The belly cover of a flooded inspection drone, which stands on four feet bonded to it. Positions are x to port, y aft, z up from the seam, in mm.

- M4 screws at (±70, −225) and (±82, 34) hold it to the hull; 2.9 mm screws at (±201, −155) pull the seam together from below.
- A battery well 92 mm across comes through at (0, 122), with 15 mm posts at x = ±52.
- Also through it: 78 mm thruster tunnels at (±116, −40), a 36 mm sonar at (0, −128), and 40 mm trim discs at (±50, −152) and (±108, 97), changed from outside.
- Feet at (±92, −143) and (±65, 84), a chin bracket and two flank pods with 16 mm hydrophones are bonded on and need locating.
- The front stays open between x = ±57, forward of y = −212; bow thrusters draw in beside that and blow out along the flanks.
- The drone weighs 14 kg. 60 a year.

Everything that is serviced from below decides this cover. The trim discs get 44 mm openings and the sonar 38 mm. The battery well gets a round opening of 93.6 mm with an 18 mm slot across it for the posts. Battery and trim can then be changed with the cover in place.

I form it from 4 mm ASA sheet and rout it, because 60 a year don't pay for an injection mould. Drawn some 95 mm deep, the sheet stretches to about 1.5 times its area, so 4 mm leaves 4 / 1.5 = 2.7 mm on average for the 2.5 mm wall; 2.5 mm sheet would leave only 1.7 mm. Draft is 3°.

The bonded pieces would slide on a curved, glued surface. Each therefore has two 4 mm peg holes, fourteen in all, and the hydrophones pass 17 mm holes.

The seam screws need something level to pull on, but the flank is nearly upright. A scoop formed into each side leaves a flat 2.5 mm floor right under the seam, where the head bears. The M4 screws sit in 11 mm dimples for the same reason.

CAD program (build123d, mm):

```python
"""Bottom shell."""

import math
from bisect import bisect
from functools import cache
from itertools import accumulate
from build123d import *

SIDES = (1, -1)
CLEAR = {2.5: 2.9, 3: 3.4, 3.5: 4, 4: 4.5, 5: 5.5, 6: 6.6, 10: 10.5}
SKIN_ROWS = {
    1: [(-281, 24, 9, 2.5, 0, 0, 1), (-281, 80, 27, 3, -2, 3, 1), (-281, 140, 46, 3.6, -4, 9, 1), (-281, 185, 59, 4.2, -5, 14, 1),
        (-280, 203, 66, 4.5, -5, 15, 1), (-266, 205, 71, 4.4, 0, 13, 0.96), (-238, 206, 79, 4.2, 14, 8, 0.8), (-195, 207, 88, 4, 15, 2, 0.55),
        (-130, 207, 97, 4, 8, 0, 0.22), (-55, 207, 103, 4, 3, 1, 0), (20, 205, 103, 4.2, 1, 1, 0), (95, 200, 100, 4.2, 0, 0, 0),
        (150, 190, 94, 4, 2, 0, 0), (200, 175, 80, 3.5, 2, 0, 0)],
    -1: [(-281, 24, 9, 2.5, 0, 0, 1), (-281, 80, 28, 3, 1, 0, 1), (-281, 140, 48, 3.6, 3, 0, 1), (-281, 185, 62, 4.2, 6, 0, 1),
         (-280, 203, 70, 4.6, 8, 0, 1), (-266, 205, 76, 4.8, 8, 0, 0.96), (-238, 206, 83, 5, 6, 0, 0.8), (-195, 207, 89, 5.5, 5, 0, 0.55),
         (-130, 207, 94, 6, 2, 0, 0.22), (-55, 207, 97, 6.2, 0, 0, 0), (20, 205, 90, 6, 2, 0, 0), (95, 200, 54, 5, 26, 0, 0),
         (150, 190, 56, 4.5, 20, 0, 0), (200, 175, 56, 4, 12, 0, 0)]}
NOSE_SWEEP, NOSE_RAKE = 680, 250  # the nose falls back by x^2 / sweep + z^2 / rake
HUMP_SPAN, BROW_AT, BROW_SPAN = 0.48, 0.54, 0.26  # shares of the half width
SHELL_WALL = 2.5
SHELL_DRAFT = 3
SEAM_GAP = 0.3
INTAKE = [(69, 0), (73, 26), (81, 42), (92, 64), (111, 74), (135, 66), (160, 53), (184, 42), (197, 14), (196, -18), (181, -47), (146, -62), (104, -57), (78, -35)]
BAY_HALF, BAY_TOP, BAY_CORNER, BAY_BACK = 57, 53, 54, -212
FLANK_CUT = [((230, -118), 0), ((169, -55), 20)]  # the bow jets leave behind this edge
DISH_R, DISH_ANGLE, DISH_Z = 39.5, 35, {1: 80, -1: 84}  # mouths of the lift tunnels
SHELL_SCREWS = {1: [(45, -177), (105, 85)], -1: [(70, -225), (82, 34)]}
DIMPLE_R, DIMPLE_DEEP, DENT_BLEND = 5.5, 1.5, 5
SEAM_SCREW, SCOOP_R = (201, -155), 4
FOREHEAD_Y, FOREHEAD_R, FOREHEAD_DEEP = -210, 120, 4  # the shallow dish above the camera bay
AIR_VENTS = [((-50, -231), 4), ((0, -80), 4)]  # place, diameter
PEG_D = 4
HULL_PLAN = [((62, -268), 0), ((85, -232), 70), ((90, -172), 6), ((78, -162), 6), ((78, -108), 12), ((167, -76), 45),
             ((167, 78), 100), ((141, 131), 40), ((60, 176), 30), ((0, 176), 0)]
HULL_WALL = 1.8
HULL_SPLIT = 22
PORT_AT = (66, 140)
PORT_HEAD = (25, 13)
LIFT_AT = (116, -40)
POD_AT = (188, -152, -59)
POD_ROLL = 35
POD_PEGS, FOOT_PEG, CHIN_PEGS = (-180, -120), 9, [(0, -198), (0, -170)]
PHONE_D = 16
PHONE_Y = -139
FEET = {"bow": (92, -143), "stern": (65, 84)}
SONAR_AT = (0, -128)
SONAR_D = 36
WELL_AT = (0, 122)
WELL_D = 88
LID_SCREW_R = 52
POD_POST_D = 15
ANTENNA_AT = (0, 116)
ANTENNA_D = 30
WEIGHT_D = 40
TRIM = {(50, -152, -60): 2, (108, 97, -24): 4}  # seats of the port trim stations, and the weights on each for the sea with both arms
BASE_BALL = (64, 37, 133)
EYE_AT = (0, 63)
PILLARS = [(80, HULL_SPLIT), (45, 86)]
PILLAR_D = 14


def turned(profile):
    """A solid of revolution about z from (radius, z) corners; a third number is the radius of the arc that ends there."""
    with BuildPart() as part:
        with BuildSketch(Plane.XZ):
            with BuildLine():
                for a, b in zip(profile, profile[1:] + profile[:1]):
                    if len(b) > 2:
                        RadiusArc(a[:2], b[:2], b[2])
                    else:
                        Line(a[:2], b)
            make_face()
        revolve(axis=Axis.Z)
    return part.part


def corner(a, b, c, r):
    """Start, middle and end of the arc of radius r in the corner a-b-c."""
    u, v = (a - b).normalized(), (c - b).normalized()
    half = math.radians(u.get_angle(v)) / 2
    return b + u * (r / math.tan(half)), b + (u + v).normalized() * (r / math.sin(half) - r), b + v * (r / math.tan(half))


def outline(corners):
    """A face from ((x, y), radius) corners."""
    p = [Vector(*at) for at, _ in corners]
    if sum(a.cross(b).Z for a, b in zip(p, p[1:] + p[:1])) < 0:
        return outline(corners[::-1])
    arcs = [corner(p[k - 1], p[k], p[(k + 1) % len(p)], r) if r else (p[k],) for k, (_, r) in enumerate(corners)]
    with BuildSketch(mode=Mode.PRIVATE) as sketch:
        with BuildLine():
            for before, arc in zip(arcs[-1:] + arcs, arcs):
                if (before[-1] - arc[0]).length > 1e-6:
                    Line(before[-1], arc[0])
                if len(arc) > 1:
                    ThreePointArc(*arc)
        make_face()
    return sketch.sketch


def both_sides(half):
    """The corners of a port half and of its mirror image."""
    half = [c for c in half if c[0][0]]
    return half + [((-x, y), r) for (x, y), r in half[::-1]]


def pairs(spots):
    return [(s * x, *rest) for x, *rest in spots for s in SIDES]


def prism(sketch, z0, z1, plane=Plane.XY):
    with BuildPart() as part:
        with BuildSketch(plane.offset(min(z0, z1))):
            add(sketch)
        extrude(amount=abs(z1 - z0))
    return part.part


def rod(d, a, b):
    a, b = Vector(a), Vector(b)
    return Solid.make_cylinder(d / 2, (b - a).length, Plane(a, z_dir=b - a))


def post(d, at, z0, z1):
    return rod(d, (*at, min(z0, z1)), (*at, max(z0, z1)))


def block(x, y, z):
    return Solid.make_box(*(abs(b - a) for a, b in (x, y, z)), Plane((min(x), min(y), min(z))))


def ring_of(r, count, start=0):
    return [(r * math.cos(a), r * math.sin(a)) for a in (math.radians(start + 360 * k / count) for k in range(count))]


def frame_at(origin, z, x=None):
    return Plane(origin, x_dir=x, z_dir=z).location


def spot(place, *at):
    return (place * Pos(*at)).position


def way(place, *along):
    return spot(place, *along) - place.position


def bell(u):
    return math.cos(u * math.pi / 2) ** 2 if abs(u) < 1 else 0


@cache
def skin_section(side, u):
    """The port half of the skin's section, u rows from the nose, from seam to crown, with the length run along it."""
    rows = SKIN_ROWS[side]
    rows = [[2 * a - b for a, b in zip(rows[0], rows[1])], *rows, [2 * a - b for a, b in zip(rows[-1], rows[-2])]]
    k = min(max(int(u), 0), len(rows) - 4)
    t = u - k
    weights = ((1 - t) ** 3, 3 * t ** 3 - 6 * t * t + 4, -3 * t ** 3 + 3 * t * t + 3 * t + 1, t ** 3)
    y, half, high, n, hump, brow, sweep = (sum(w * row[i] for w, row in zip(weights, rows[k:])) / 6 for i in range(7))
    draft, points = math.tan(math.radians(SHELL_DRAFT)), []
    for step in range(241):
        c, s = math.cos(step * math.pi / 480), math.sin(step * math.pi / 480)
        across, rise = (v / (c ** n + s ** n) ** (1 / n) for v in (c, s))
        z = high * rise + hump * bell(across / HUMP_SPAN) + brow * bell((across - BROW_AT) / BROW_SPAN)
        x = (half - draft * high * rise) * across
        points.append((x, y + sweep * (x * x / NOSE_SWEEP + z * z / NOSE_RAKE + draft * z), z))
    return points, [0, *accumulate(math.dist(a, b) for a, b in zip(points, points[1:]))]


def skin_point(side, u, v):
    points, run = skin_section(side, u)
    k = min(max(bisect(run, v * run[-1]) - 1, 0), len(run) - 2)
    t = (v * run[-1] - run[k]) / (run[k + 1] - run[k])
    return Vector(*(a + (b - a) * t for a, b in zip(points[k], points[k + 1])))


@cache
def skin(side, depth=0):
    """The top (1) or bottom (-1) half of the body, less depth all round; it runs a little past the seam."""
    count, across, sections = 3 * (len(SKIN_ROWS[side]) - 1), 18, []
    for i in range(count + 1):
        u, half = i / 3, []
        for j in range(across + 1):
            v = j / across
            normal = (skin_point(side, u + 0.01, v) - skin_point(side, u - 0.01, v)).cross(skin_point(side, u, v + 0.01) - skin_point(side, u, v - 0.01))
            half.append(skin_point(side, u, v) - normal.normalized() * depth)
        half.insert(0, half[0] * 2 - half[1])
        if i in (0, count):
            half = [Vector(p.X, half[1].Y, p.Z) for p in half]
        points = [(p.X, p.Y, side * p.Z) for p in half[:-1]] + [(0, half[-1].Y, side * half[-1].Z)] + [(-p.X, p.Y, side * p.Z) for p in half[-2::-1]]
        sections.append(Wire([Edge.make_spline([Vector(p) for p in points], parameters=list(range(len(points)))), Edge.make_line(points[-1], points[0])]))
    return Solid.make_loft(sections)


@cache
def skin_z(side, x, y, depth=0):
    """How far the skin stands from the seam over a place in the plan."""
    return max(side * p.Z for p, _ in skin(side, depth).find_intersection_points(Axis((x, y, 0), (0, 0, 1))))


@cache
def seat_z(side, x, y):
    """The floor of a shell screw's dimple, from the seam."""
    return round(min(skin_z(side, abs(x) + dx, y + dy) for dx, dy in ring_of(DIMPLE_R, 4, 45)) - DIMPLE_DEEP)


def dents(side, depth):
    """What is formed into a shell, grown by depth: tunnel mouths, screw dimples, the forehead's dish, and the scoops of the seam screws."""
    flip = Rot(0, 90 - 90 * side, 0)

    def cup(r, angle, high):
        r += depth * math.tan(math.radians(45 - angle / 2))
        return turned([(0, -depth), (r, -depth), (r + (high + depth) * math.tan(math.radians(angle)), high), (0, high)])

    found = [Pos(x, y, side * (DISH_Z[side] - 6)) * flip * cup(DISH_R - 6 * math.tan(math.radians(DISH_ANGLE)), DISH_ANGLE, 40) for x, y in pairs([LIFT_AT])]
    found += [Pos(x, y, side * seat_z(side, x, y)) * flip * cup(DIMPLE_R, 50, 12) for x, y in pairs(SHELL_SCREWS[side])]
    if side > 0:
        fore, middle, aft = (Vector(0, y, skin_z(side, 0, y)) for y in (FOREHEAD_Y - 20, FOREHEAD_Y, FOREHEAD_Y + 20))
        out = Vector(1, 0, 0).cross(aft - fore).normalized()
        found.append(frame_at(middle + out * (FOREHEAD_R - FOREHEAD_DEEP), (1, 0, 0), out) * Solid.make_sphere(FOREHEAD_R + depth))
    else:
        for x, y in pairs([SEAM_SCREW]):
            lean = frame_at((x, y, 0), (-math.copysign(math.tan(math.radians(SHELL_DRAFT)), x), 0, -1), (0, math.copysign(1, x), 0))
            vee = outline([((-30, 30 - (SCOOP_R + depth) * 2 ** 0.5), 0), ((0, -(SCOOP_R + depth) * 2 ** 0.5), SCOOP_R + depth), ((30, 30 - (SCOOP_R + depth) * 2 ** 0.5), 0)])
            found.append((lean * prism(vee, -10, 110)) & block((-300, 300), (-300, 0), (-100, depth - SHELL_WALL)))
    return found


@cache
def formed(side, depth):
    with BuildPart() as part:
        add(skin(side, depth))
        add(dents(side, depth), mode=Mode.SUBTRACT)
        crown = part.faces().filter_by(GeomType.BSPLINE).sort_by(SortBy.AREA)[-1]
        fillet(crown.inner_wires().edges(), DENT_BLEND - depth)
    return part.part


def shell_plan():
    """The trim line of both shells, seen from above."""
    lip = FLANK_CUT[1][0][0] - HULL_PLAN[5][0][0]
    stern = [((x + lip, y + lip * (k > 0)), r) for k, ((x, y), r) in enumerate(HULL_PLAN[6:-1])]
    return outline(both_sides([((FLANK_CUT[0][0][0], -300), 0), *FLANK_CUT, *stern]))


def intake_outline(s):
    with BuildSketch(mode=Mode.PRIVATE) as sketch:
        with BuildLine():
            Spline(*[(s * x, z) for x, z in INTAKE], periodic=True)
        make_face()
    return sketch.sketch


def bay_outline(side):
    """The camera bay: an arch in the top shell, seen from ahead, and a notch in the bottom shell, seen from below."""
    if side > 0:
        return outline(both_sides([((BAY_HALF, -30), 0), ((BAY_HALF, BAY_TOP), BAY_CORNER)]))
    return outline(both_sides([((BAY_HALF, -310), 0), ((BAY_HALF, BAY_BACK), 20)]))


def lid_notches():
    with BuildSketch(mode=Mode.PRIVATE) as sketch:
        with Locations(WELL_AT):
            SlotCenterToCenter(2 * LID_SCREW_R, POD_POST_D + 3)
    return sketch.sketch


def shell_openings(side):
    """Round openings that are routed from above or below, as (place, diameter)."""
    found = [(at, 2 * DISH_R) for at in pairs([LIFT_AT])]
    if side < 0:
        return found + [(WELL_AT, WELL_D + 2 * HULL_WALL + 2), (SONAR_AT, SONAR_D + 2)] + [(seat[:2], WEIGHT_D + 4) for seat in pairs(TRIM)]
    found.append((ANTENNA_AT, ANTENNA_D + 2))
    return found + [(at, PILLAR_D + 3) for at in pairs(PILLARS)] + [(at, 18) for at in pairs([BASE_BALL[:2]]) + [EYE_AT]] + [(at, PORT_HEAD[0] + 2) for at in pairs([PORT_AT])]


def pod_place(s, y=PHONE_Y):
    """A place on a bow pod's long axis, with z pointing out of the shell."""
    return Pos(s * POD_AT[0], y, POD_AT[2]) * Rot(0, s * (90 + POD_ROLL), 0)


def belly_hole(inside, out):
    """Where a line from within leaves the bottom shell, and the way back in."""
    out = Vector(out)
    return tuple(max((p for p, _ in skin(-1).find_intersection_points(Axis(inside, out))), key=out.dot)), tuple(-out)


def pod_hole(s, y):
    return belly_hole(pod_place(s, y).position, way(pod_place(s), 0, 0, 1))


def peg_holes(which, s=1):
    """The two holes that place a pod, the chin, or a bow or stern foot."""
    if which == "pod":
        return [pod_hole(s, y) for y in POD_PEGS]
    spots = CHIN_PEGS if which == "chin" else [(s * FEET[which][0], FEET[which][1] + t * FOOT_PEG) for t in SIDES]
    return [belly_hole((*at, 0), (0, 0, -1)) for at in spots]


def shell_holes(side):
    """Drilled holes, as (place on the outside, direction, diameter)."""
    found = [((x, y, side * seat_z(side, x, y)), (0, 0, -side), 5) for x, y in pairs(SHELL_SCREWS[side])]
    if side > 0:
        return found + [((*at, skin_z(side, *at)), (0, 0, -1), d) for at, d in AIR_VENTS]
    found += [((x, y, -SHELL_WALL), (0, 0, 1), CLEAR[3]) for x, y in pairs([SEAM_SCREW])] + [(*hole, PEG_D) for hole in peg_holes("chin")]
    for s in SIDES:
        found += [(*pod_hole(s, PHONE_Y), PHONE_D + 1)] + [(*hole, PEG_D) for which in ("pod", *FEET) for hole in peg_holes(which, s)]
    return found


@cache
def shell(side):
    with BuildPart() as part:
        add(formed(side, 0))
        add(prism(shell_plan(), SEAM_GAP * (side > 0), side * 150), mode=Mode.INTERSECT)
        add([prism(intake_outline(s), 205, 300, Plane.XZ) for s in SIDES], mode=Mode.SUBTRACT)
        add(prism(bay_outline(1), 235, 300, Plane.XZ) if side > 0 else prism(bay_outline(-1), 10, -150), mode=Mode.SUBTRACT)
        add(formed(side, SHELL_WALL), mode=Mode.SUBTRACT)
        add([post(d, at, 0, side * 150) for at, d in shell_openings(side)], mode=Mode.SUBTRACT)
        if side < 0:
            add(prism(lid_notches(), 0, -150), mode=Mode.SUBTRACT)
        add([rod(d, Vector(at) - Vector(along) * 3, Vector(at) + Vector(along) * 6) for at, along, d in shell_holes(side)], mode=Mode.SUBTRACT)
    return part.part


result = shell(-1)
```
